House up to two poles of a 690 V, 20 A cam switch, one each side of the shaft. A switch stacks two housings, the second turned half round: 20,000 a year.

Layers are 18 mm deep, clamped by two M4 screws at y = ±21.5 mm from the shaft. A 23 mm cam turns on a 13 mm hub. On each side a 4 mm wide follower slides along x and moves a 23 mm long bridge, whose inner face travels from 16.1 to 19.5 mm. Its 4 mm spring seats at 29 mm.

Fixed contacts are 2 mm blades, 15.8 mm high, 12.5 mm out, with tips at y = ±8 mm. Their terminal screws, with 7 mm heads, face forward at x = 21.5 and -5.5 mm, y = ±35.5 mm. Wires of 1 to 2.5 mm² arrive along y.

All screws must be reachable from the front, yet finger-safe. A welded tip pulls its blade outward with an estimated 330 N. Clearance: 5.5 mm.

Insulation, guidance and finger safety all fall to this tray, so it is moulded in flame-retardant glass-filled nylon, with walls and floor about 2 mm thick. The floor separates the layers.

Each blade drops into a slot 2.1 mm wide at the floor. A rib beside the arc chamber, its middle 5 mm from the tip, holds the blade if the tips weld. With the blade's end 21 mm from the tip, the rib takes 330 x 21 / 16 = 430 N, or about 15 MPa over 1.8 x 15.8 mm. Followers run in slots 4.4 mm wide there, and ramps lead the springs down to their seats.

Every terminal has a closed cell. Wires enter through funnels that narrow to 9.4 x 3.6 mm, too small for a finger; side cores form them. Tunnels at x = -21.5 and 5.5 mm come to lie over the other tray's screws when one is turned half round. Their 6.2 mm floor holes pass a screwdriver but not a 7 mm screw head. Spigots 1 mm high locate the next layer.

The model, in CadQuery:

```python
"""Contact housing. Takes a pole on each side of the cam: supply terminals above, load terminals below, each in a closed cell.
The next housing is turned half round, so that its tunnels lie over these screws."""

import math

import cadquery as cq

DRAFT, PLAY, ROOT_R = 0.6, 0.2, 0.5
LEAN = math.tan(math.radians(DRAFT))
SWITCH_W = 62
WALL = 2
LAYER = 18
END_WALL = 2.5
TIE_PITCH = 43
TIE_HOLE = 4.3
TIE_BOSS = 9
SPIGOT_D = 6.8
SPIGOT_H = 1
HUB_BORE = 13.3
SPRING_SEAT, SPRING_LEAD = SWITCH_W / 2 - WALL, 0.8
POLE_Z = (LAYER + WALL) / 2
CAM_R = 11.5
STROKE = 3.4
FREE_TRAVEL = 1.4
CONTACT_X, CONTACT_T, CONTACT_H = 12.5, 2, LAYER - WALL - PLAY
TIP_H = 0.8
TIP_Y = 8
TAIL_D = 3
TAIL_H = 0.6
BRIDGE_T = CONTACT_T
BRIDGE_X = CONTACT_X + CONTACT_T + 2 * TIP_H + STROKE
FOLLOWER_T = 4
CHAMBER_Y = (4, 12)
CONTACT_SPRING = dict(wire=0.5, outer=4, active_coils=10.5, free_length=15.5, fitted_length=SPRING_SEAT - BRIDGE_X - BRIDGE_T)
TERMINAL_OFFSET = 8
NECK_RISE = 3
CELL_W = 10.2
CELL_L = 9
TUNNEL_W = 8
TOOL_HOLE = 6.2
ENTRY_W, ENTRY_H, ENTRY_L, ENTRY_FLARE = 9.4, 3.6, 5.5, 7  # IP2X, IEC 60529
BLADE_X, SEAT_Z, TERMINAL_Y = CONTACT_X + CONTACT_T / 2, WALL + CONTACT_H / 2, (SWITCH_W + CELL_L) / 2
TERMINALS, ENTRIES = ([(side * BLADE_X + TERMINAL_OFFSET, end * y) for side in (1, -1) for end in (1, -1)]
                      for y in (TERMINAL_Y, TERMINAL_Y + (CELL_L + ENTRY_L) / 2))
TUNNELS = [(-x, -y) for x, y in TERMINALS]
ROWS = (2 * (BLADE_X + TERMINAL_OFFSET + WALL) + CELL_W, SWITCH_W + 2 * (CELL_L + WALL))


def rounded(points, width, height, radius=ROOT_R):
    """Rectangles with rounded corners, centred on the points."""
    return cq.Sketch().push(points).rect(width, height).reset().vertices().fillet(radius)


def hollow(x0, x1, y0, y1, floor=WALL):
    """A drafted pocket, open at the top. Its walls lean about the top of the housing's floor."""
    grow = 2 * LAYER * LEAN
    return (
        cq.Workplane("XY", origin=((x0 + x1) / 2, (y0 + y1) / 2, WALL + LAYER))
        .rect(x1 - x0 + grow, y1 - y0 + grow)
        .extrude(floor - WALL - LAYER, taper=DRAFT)
    )


def stacked(tray, height):
    """Gives a drafted tray its tie holes, spigots on top, sockets underneath, and the bore for a hub."""
    ties = [(0, -TIE_PITCH / 2), (0, TIE_PITCH / 2)]
    housing = (
        tray
        .union(cq.Workplane("XY").pushPoints(ties).circle(SPIGOT_D / 2).extrude(height + SPIGOT_H))
        .cut(cq.Workplane("XY").pushPoints(ties).circle(SPIGOT_D / 2 + 0.1).extrude(SPIGOT_H + PLAY))
    )
    for x, y in ties:
        housing = housing.cut(
            cq.Solid.makeCone(TIE_HOLE / 2, TIE_HOLE / 2 + 0.2, height + SPIGOT_H, cq.Vector(x, y, 0))
        )
    return housing.cut(cq.Workplane("XY").circle(HUB_BORE / 2).extrude(height))


def wire_entry(x, y, length=ENTRY_L + 1):
    """The funnel that leads a wire onto a terminal's seat."""
    out = math.copysign(1, y)
    plane = cq.Plane((x, y + out * CELL_L / 2, SEAT_Z + ENTRY_H / 2 + 0.1), (1, 0, 0), (0, out, 0))
    return (
        cq.Workplane(plane)
        .placeSketch(rounded([(0, 0)], ENTRY_W, ENTRY_H))
        .extrude(length, taper=-ENTRY_FLARE)
    )


def spring_ramps(seat, top, depth, width):
    """Lead-ins down which two opposed springs slide to their seats."""
    return (
        cq.Workplane("XZ")
        .polyline([(seat, top - depth), (seat + SPRING_LEAD, top), (seat, top)])
        .close()
        .extrude(width / 2, both=True)
        .mirror("YZ", union=True)
    )


guide, slot = FOLLOWER_T / 2 + PLAY, CONTACT_T + 0.1
back = BLADE_X - slot / 2

# outside, drawn at the foot, where the draft makes it largest
foot = WALL * LEAN
tray = (
    cq.Workplane("XY")
    .placeSketch(rounded([(0, 0)], SWITCH_W + 2 * foot, SWITCH_W + 2 * foot, 1 + foot))
    .extrude(LAYER, taper=DRAFT)
    .union(cq.Workplane("XY").rect(ROWS[0] + 2 * foot, ROWS[1] + 2 * foot).extrude(LAYER, taper=DRAFT))
    .union(
        cq.Workplane("XY")
        .pushPoints(TERMINALS)
        .rect(CELL_W + 2 * WALL + 2 * foot, CELL_L + 2 * ENTRY_L + 2 * foot)
        .extrude(LAYER - WALL, taper=DRAFT)
    )
)

# coring round the tie boss
cam_wall, tie_y = CAM_R + 0.5 + WALL, TIE_PITCH / 2
inner, outer = WALL / 2, CONTACT_X - WALL
middle = (inner + outer) / 2
boss_y = math.sqrt((TIE_BOSS / 2) ** 2 - inner**2)
outline = (
    cq.Workplane("XY")
    .moveTo(inner, math.sqrt(cam_wall**2 - inner**2))
    .threePointArc((middle, math.sqrt(cam_wall**2 - middle**2)), (outer, math.sqrt(cam_wall**2 - outer**2)))
    .lineTo(outer, SPRING_SEAT)
    .lineTo(inner, SPRING_SEAT)
    .lineTo(inner, tie_y + boss_y)
    .threePointArc((TIE_BOSS / 2, tie_y), (inner, tie_y - boss_y))
    .close()
)
coring = (
    cq.Workplane("XY", origin=(0, 0, WALL))
    .placeSketch(cq.Sketch().face(outline.val()).vertices().fillet(ROOT_R))
    .extrude(LAYER, taper=-DRAFT)
)

tail_x, tail_y = TAIL_H + PLAY, TAIL_D / 2 + PLAY
quarter = (
    hollow(0, SPRING_SEAT, 0, guide)  # follower's slot
    .union(hollow(BRIDGE_X - STROKE - FREE_TRAVEL + PLAY, BRIDGE_X + BRIDGE_T + 0.5, 0, CHAMBER_Y[1]))  # bridge's way
    .union(hollow(back, SPRING_SEAT, *CHAMBER_Y))  # arc chamber
    .union(hollow(back, SPRING_SEAT, CHAMBER_Y[1] + WALL, SPRING_SEAT))  # coring beside the blade
    .union(hollow(back, back + slot, TIP_Y, SPRING_SEAT))  # blade's slot
    .union(hollow(CONTACT_X - tail_x, CONTACT_X + tail_x, TIP_Y - tail_y, TIP_Y + tail_y))  # room for the rivet's tail
    .union(hollow(back, back + slot, SPRING_SEAT, SWITCH_W / 2, SEAT_Z + NECK_RISE - 1))  # the contact's neck straddles what is left
)
for pocket in (coring, quarter):
    tray = tray.cut(pocket.mirror("YZ", union=True).mirror("XZ", union=True))

tray = tray.cut(cq.Solid.makeCone(CAM_R + 0.5, CAM_R + 0.5 + LAYER * LEAN, LAYER, cq.Vector(0, 0, WALL)))
for x, y in TERMINALS:
    tray = tray.cut(hollow(x - TERMINAL_OFFSET - slot / 2, x + CELL_W / 2, y - CELL_L / 2, y + CELL_L / 2))
tray = tray.cut(
    cq.Workplane("XY", origin=(0, 0, WALL))
    .placeSketch(rounded(TUNNELS, TUNNEL_W, CELL_L))
    .extrude(LAYER, taper=-DRAFT)
)

# ribs take the screwdriver's push; their ends, and one side of the outer ones, are rooted in the cell's walls
rib_h = SEAT_Z - CONTACT_T - 0.05 - WALL
tray = tray.union(
    cq.Workplane("XY", origin=(0, 0, WALL))
    .pushPoints([(x - (CELL_W - 1.5) / 2, y) for x, y in TERMINALS])
    .rect(1.5, CELL_L + 1)
    .extrude(rib_h, taper=DRAFT)
).union(
    cq.Workplane("XY", origin=(0, 0, WALL))
    .pushPoints([(x + CELL_W / 2 - 0.5, y) for x, y in TERMINALS])
    .rect(2, CELL_L + 1)
    .extrude(rib_h, taper=DRAFT)
)

# spring's cradle
cradle_x = SPRING_SEAT - 0.8 + 1 / 2
tray = tray.union(
    cq.Workplane("XY", origin=(0, 0, WALL))
    .pushPoints([(cradle_x, 0), (-cradle_x, 0)])
    .rect(1, 2 * guide + 1)
    .extrude(POLE_Z - CONTACT_SPRING["outer"] / 2 - 0.1 - WALL, taper=DRAFT)
)

for x, y in TERMINALS:
    tray = tray.cut(wire_entry(x, y))

tray = (
    tray
    .cut(
        cq.Workplane("XY")
        .placeSketch(rounded(ENTRIES, CELL_W, WALL))  # coring under the funnels
        .extrude(SEAT_Z - END_WALL, taper=DRAFT)
    )
    .cut(spring_ramps(SPRING_SEAT, LAYER, 4, 2 * guide))
    .cut(cq.Workplane("XY").pushPoints(TUNNELS).circle(TOOL_HOLE / 2).extrude(LAYER))
)

result = stacked(tray, LAYER)
```
